On each side of a spraying multicopter, a folding spray boom is carried by the two landing legs. This part spans the legs and holds the boom's hinge.

Datum: midway between the legs, at the height of the boom's pivot; x outward, y along the aircraft, mm.
- Legs: 20 mm carbon tubes through (0, ±75), leaning 20 degrees outward as they go down. They must not be drilled.
- Hinge: two 4 mm plates, one above and one below, each with M4 holes at (0, ±11). Between them turns a 9.5 mm tongue with a 1 mm washer on each side. A locking pin with a 20 mm grip passes through the stack.
- Someone leans on the boom's end: 60 N down at x = 738.
- Height on the legs is set at assembly.
- Pesticide and rinse water; 400 a year.

The lean makes 60 x 0.738 = 44 N m, which twists the rail; each half takes 22 N m to its leg.

Thickness follows from the hinge. Tongue and washers need 11.5 mm between the plates, so the rail is 11.5 mm thick and serves as their spacer. With both plates the stack is 19.5 mm, 0.5 under the pin's grip.

Between the legs the bar is 12 mm wide. Twisted by 22 N m, a 12 x 11.5 mm section sees about 67 MPa outside the bolt holes.

The eyes decide the material. Each passes its 22 N m to the tube as a couple within 11.5 mm, nearly 3 kN at each edge, through walls of about 3.5 mm. I choose 7075-T6 for that, milled from flat bar. Bare, it would corrode where spray wets it against the carbon tubes, so it is anodised all over after machining.

The seats are bored at 20 degrees to match the legs. Each eye is slit inward, and an M4 screw across a 16 mm lug closes it, so the tubes stay undrilled and the height can be set.

The model, in CadQuery:

```python
"""Boom rail."""

import math
import cadquery as cq

CLAMP_BOLT = 22  # bolts that clamp a rotor arm to the frame: their distance from the arm's axis
CLAMP_R = (128 - 2 * CLAMP_BOLT, 128)  # the same bolts' two distances along the arm, from the aircraft's middle
LUG_W = 16
SLIT = 3
LEG_Y = (CLAMP_R[1] - CLAMP_BOLT) * math.sqrt(0.5)  # from the middle to each leg, which stands in line with two of those bolts; the arms run at 45 degrees
SPLAY = 20
SIN, COS = (f(math.radians(SPLAY)) for f in (math.sin, math.cos))
TUBE_D = 20
COLLAR_D = 27
RAIL_T = 11.5  # with both hinge plates it is 0.5 under the locking pin's grip
EYE_L = 33
EYE_PINCH, EYE_LUG = 20, 25
RAIL_BOLT = 11
CLEAR = {3: 3.4, 4: 4.5, 5: 5.5, 6: 6.4}

LEG_WAY = (SIN, 0, -COS)


def pinch(x, y, d, way):
    """The holes of a pinch screw across a slit lug: clear in the first jaw, tapped in the second."""
    start = cq.Plane(origin=(x, y - way * LUG_W / 2, 0), xDir=(1, 0, 0), normal=(0, way, 0))
    clear = cq.Workplane(start).circle(CLEAR[d] / 2).extrude(LUG_W / 2)
    return clear.union(cq.Workplane(start).circle(d / 2).extrude(LUG_W))


def leg_eye(y, slit):
    """A slanted seat for a leg through a flat bar, and a slit so far inward."""
    seat = cq.Workplane(cq.Plane(origin=(0, y, 0), xDir=(0, 1, 0), normal=LEG_WAY))
    seat = seat.circle(TUBE_D / 2).extrude(20, both=True)
    return seat.union(cq.Workplane("XY").box(slit, SLIT, 2 * RAIL_T).translate((-slit / 2, y, 0)))


base = cq.Workplane("XY", origin=(0, 0, -RAIL_T / 2))
eyes = base.pushPoints([(0, -LEG_Y), (0, LEG_Y)]).slot2D(EYE_L, COLLAR_D).extrude(RAIL_T)
lugs = base.pushPoints([(-EYE_LUG / 2, -LEG_Y), (-EYE_LUG / 2, LEG_Y)]).rect(EYE_LUG, LUG_W).extrude(RAIL_T)

rail = base.rect(12, 2 * LEG_Y).extrude(RAIL_T).union(eyes).union(lugs)
rail = (
    rail.edges("|Z")
    .filter(lambda e: abs(abs(e.Center().x) - 6) < 0.01 and abs(e.Center().y) < LEG_Y)
    .fillet(6)
)
rail = (
    rail.edges("|Z")
    .filter(lambda e: -16 < e.Center().x < -10 and abs(abs(abs(e.Center().y) - LEG_Y) - LUG_W / 2) < 0.01)
    .fillet(3.2)
)

rail = (
    rail.faces(">Z")
    .workplane(origin=(0, 0, 0))
    .pushPoints([(0, -RAIL_BOLT), (0, RAIL_BOLT)])
    .hole(CLEAR[4])
)
for side in (-1, 1):
    rail = rail.cut(leg_eye(side * LEG_Y, EYE_LUG))
    rail = rail.cut(pinch(-EYE_PINCH, side * LEG_Y, 4, -side))

result = rail
```
